We need the base flange of a welded box that carries a 4 m overhanging robot beam. Datum: centre of its underside, x along the beam, y across.

- Below: a riser flange, 924 x 356 mm, with 17.5 mm holes at x = ±436, y = ±43 and ±129.
- Above, welded on: two 8 mm webs at y = ±159 to ±167, from x = -460 to 445, and cross walls at x = -460 to -452 and 382 to 390.
- Once welded, the top face between the cross walls can be reached only at arm's length, through side openings near x = 0. Beyond x = 390 it stays open.
- Load: 24 kN m, tipping towards -x.
- The underside is milled after welding, on a fixture with M6 screws at x = ±165 and ±315, y = ±130.

Indoor use, painted. 60 a year.

The joint must hold 24 kN m, and half of its screws end up inside a closed box. I cut the flange by laser from S235 plate, which welds well; it is 24 mm thick once the underside is milled flat.

The outline follows the riser's flange, 924 x 356 mm. At x = -436 a nut would be awkward to hold, so the four holes are tapped M16 and the screws come from below. At x = +436 the holes are plain, 17.5 mm, for bolts with nuts.

The +x row lifts: 24/0.872 = 27.5 kN, or 6.9 kN a bolt. Each pulls 46 mm outside the cross wall on about 86 mm of plate, so bending is 6,900 x 46/(86 x 24²/6) = 38 MPa.

An opening of 560 x 200 mm with 40 mm corners saves 21 kg and stays clear of the eight 6.6 mm fixture holes.

In plain holes the fixture's M6 heads would stand 6 mm proud of the underside, in the milling cutter's way. So each hole has an 11 mm counterbore from below, 8 mm deep from the finished face, which keeps the heads 2 mm under the cutter and leaves 16 mm of plate for them to clamp.

The model, in CadQuery:

```python
"""Support foot."""

import cadquery as cq

CLEAR = {3: 3.4, 4: 4.5, 5: 5.5, 6: 6.6, 8: 9, 10: 11, 12: 13.5, 16: 17.5, 20: 22}
FLANGE = 24
FLANGE_SIZE = (924, 356)
COLUMN_X = (-315, -165, 165, 315)
GUSSET_Y = 86

FIXTURE_HOLES = [(x, y) for x in COLUMN_X for y in (-130, 130)]  # hold the flanges while their faces are milled
RISER_SCREWS = {side: [(side * 436, (k - 1.5) * GUSSET_Y) for k in range(4)] for side in (-1, 1)}

window = (
    cq.Workplane("XY")
    .box(560, 200, FLANGE, centered=(True, True, False))
    .edges("|Z")
    .fillet(40)
)

result = (
    cq.Workplane("XY")
    .box(*FLANGE_SIZE, FLANGE, centered=(True, True, False))
    .edges("|Z")
    .fillet(3)
    .cut(window)
    .faces("<Z")
    .workplane(origin=(0, 0, 0))
    .pushPoints(FIXTURE_HOLES)
    .cboreHole(CLEAR[6], 11, 8)  # sinks the screws' heads 2 mm below the milled face
    .faces(">Z")
    .workplane(origin=(0, 0, FLANGE))
    .pushPoints(RISER_SCREWS[-1])
    .hole(16)
    .faces(">Z")
    .workplane(origin=(0, 0, FLANGE))
    .pushPoints(RISER_SCREWS[1])
    .hole(CLEAR[16])
)
```
